Four of these make up the robot's claw, two on each of two parallel shafts 36 mm apart, so we need 100 a year. The fingers close towards the plane midway between the shafts and swing open by 90°.

The shaft's end is a hexagon, 12 mm across flats and 12 mm long. With the claw shut, two of its flats are parallel to the plane midway between the shafts. The finger must not slide off it, yet must come off for replacement.

A rubber pad is glued along the gripping side. Its face is hollow, to hold pipes: at 17, 39 and 61 mm from the shaft it lies 13.5, 7 and 18 mm from the finger's centreline, and the rubber should be about 3 mm thick in the hollow. The tips of opposite pads meet 65 mm out.

One rack drives both shafts, with 18 N m in all. A finger that alone meets something fixed may catch the full 18 N m by itself. Knocks against walls and kerbs are certain.

Everything here is a flat outline, so the finger is laser-cut from 12 mm 6061-T6 plate, as thick as the hexagon is long. The gripping side is an arc that runs 3 mm behind the pad's face in the middle of the hollow, and leaves 6 mm or more of rubber at the tip, where it wears first.

Round the shaft, a 12.5 mm radius leaves at least 5.5 mm outside the hexagon's corners, and 11 mm between opposite fingers. The hexagon is broached 12.05 mm across flats, so it slides on by hand and still drives without a key. An M4 set screw comes in from the gripping side, bears on a flat and holds the finger endways.

The back is curved, which makes the finger 13 mm deep at 39 mm out. If one finger takes 18 N m, its tip carries 277 N. The weakest section, some 9 mm deep and 15 mm from the tip, then sees 4.2 N m, or about 26 MPa. The rest is reserve for knocks.

CAD program (OpenSCAD, mm):

```openscad
// Finger.

$fn = 96;

eps = 0.01;

RUNNING = 0.05;

JAW_HEX = 12;
FINGER_T = 12;
FINGER_R = 12.5;
FINGER_L = 65;
FINGER_SEAT = [[17, -10], [39, -4], [FINGER_L, -12]];  // the arc that carries the rubber

function polar(radius, angle, centre = [0, 0]) =
    centre + radius * [cos(angle), sin(angle)];

// Centre of the circle through three points.
function arc_centre(a, m, b) =
    let (p = m - a, q = b - a)
    a + [q.y * (p * p) - p.y * (q * q), p.x * (q * q) - q.x * (p * p)] / (2 * cross(p, q));

// Points of the arc from a through m to b, without b itself.
function arc(a, m, b) =
    let (
        c = arc_centre(a, m, b),
        start = atan2(a.y - c.y, a.x - c.x),
        end = atan2(b.y - c.y, b.x - c.x),
        sweep = cross(m - a, b - a) > 0
            ? (end - start + 720) % 360
            : -((start - end + 720) % 360)
    )
    [for (i = [0 : $fn - 1]) polar(norm(a - c), start + sweep * i / $fn, c)];

// Hole from a point on the face that looks toward -y.
module hole(point, d, depth) {
    translate(point)
        rotate([90, 0, 0])
            translate([0, 0, -depth])
                cylinder(d = d, h = depth + eps);
}

module hexagon(across) {
    circle(r = across / 2 / cos(30), $fn = 6);
}

heel = polar(FINGER_R, 280);
back = polar(FINGER_R, 90);
tip = [FINGER_L, -7];

difference() {
    linear_extrude(height = FINGER_T, center = true)
        polygon(concat(
            arc(back, [-FINGER_R, 0], heel),
            [heel],
            arc(FINGER_SEAT[0], FINGER_SEAT[1], FINGER_SEAT[2]),
            [FINGER_SEAT[2]],
            arc(tip, [39, 9], back)
        ));
    linear_extrude(height = 2 * FINGER_T, center = true)
        hexagon(JAW_HEX + RUNNING);
    hole([0, -FINGER_R, 0], 4, FINGER_R);
}
```
